- Drives the work spindle of a wafer grinder from a 0.75 kW foot motor through one SPZ V-belt.
- The motor turns at 1400 rpm and the spindle should turn at 1000 rpm. The spindle's pulley has a datum diameter of 112 mm.
- Datum is the motor shaft's shoulder. The shaft is 19 mm across and 40 mm long, with a 6 mm key whose top lies 12 mm from the axis. The key runs from 5 to 35 mm.
- The belt's centre plane lies at 13 mm.
- Peak torque at the spindle is 10.5 N m, so 10.5 x 1000/1400 = 7.5 N m here.
- A belt guard leaves room from 2.7 to 42.6 mm along the shaft, and a radius of 44.8 mm with the belt fully tightened.
- Dry drive room; belt changes need the pulley to come off.
- Yearly need: 40.

The speeds set the datum diameter: 112 x 1000/1400 = 80 mm.

- **Process:** turned from C45, then broached, tapped and balanced. At 7.5 N m the key carries 7.5/0.0095 = 790 N. Over the key's straight 24 x 2.5 mm that is 13 MPa, which is light for this steel.
- **Groove:** SPZ with a 34° angle, the standard one for an 80 mm datum. The rim is 84 mm across, which leaves 2.8 mm to the guard with the belt fully tightened.
- **Position:** the groove's centre is 8 mm from the inner face. With that face 5 mm off the shoulder, the belt runs at 13 mm, and the 35 mm length ends flush with the shaft.
- **Hub:** the grooved rim is only 16 mm wide. The 47 mm hub beyond it leaves an M6 set screw in reach, 25 mm from the inner face. The screw presses on the key through 11 mm of metal, enough for a 10 mm screw.
- **Bore:** 19.02 mm, so that the pulley slides off for a new belt.

The model, in CadQuery:

```python
"""Work motor pulley. Its inner face lies on z = 0, 5 mm off the motor shaft's shoulder; z runs toward the shaft's end."""

import math
import cadquery as cq

KEY_PLAY = 0.02
KEY_ROOF = 0.3
SMALL_PULLEY = 80
LARGE_PULLEY = 112
PULLEY_W = 35
GROOVE_AT = 8
GROOVE_ANGLES = {SMALL_PULLEY: 34, LARGE_PULLEY: 38}
SET_SCREW_AT, HUB_WALL, BORE_PLAY = 25, 14, 0.02  # bores G7 on the motors' shafts
IEC_80 = dict(h=80, a=125, b=100, c=50, foot=10, d=19, e=40, key=6, ga=21.5, ac=156, lb=237, ad=124, entry=-1)


def tan(degrees):
    return math.tan(math.radians(degrees))


def pulley(datum, shaft, key, key_top):
    """One SPZ groove (ISO 4183), with a keyway and a set screw over the key."""
    rim, root, hub = datum + 4, datum - 18, shaft + 2 * HUB_WALL
    flank = tan(GROOVE_ANGLES[datum] / 2)
    wide, narrow = 4.25 + 2 * flank, 4.25 - 9 * flank
    profile = [
        (shaft, 0.8), (shaft + 1.6, 0), (rim - 1, 0), (rim, 0.5),
        (rim, GROOVE_AT - wide), (root, GROOVE_AT - narrow),
        (root, GROOVE_AT + narrow), (rim, GROOVE_AT + wide),
        (rim, 2 * GROOVE_AT - 0.5), (rim - 1, 2 * GROOVE_AT), (hub, 2 * GROOVE_AT),
        (hub, PULLEY_W - 1), (hub - 2, PULLEY_W), (shaft, PULLEY_W),
    ]
    wheel = (
        cq.Workplane("XZ")
        .polyline([(d / 2, z) for d, z in profile])
        .close()
        .revolve(360, (0, 0, 0), (0, 1, 0))
    )
    keyway = cq.Workplane("XY").box(
        key + KEY_PLAY, key_top + KEY_ROOF, PULLEY_W, centered=(True, False, False)
    )
    set_screw = cq.Workplane("XZ", origin=(0, 0, SET_SCREW_AT)).circle(6 / 2).extrude(-hub / 2)
    return wheel.cut(keyway).cut(set_screw)


def key_top(motor):
    return motor["ga"] - motor["d"] / 2


result = pulley(SMALL_PULLEY, IEC_80["d"] + BORE_PLAY, IEC_80["key"], key_top(IEC_80))
```
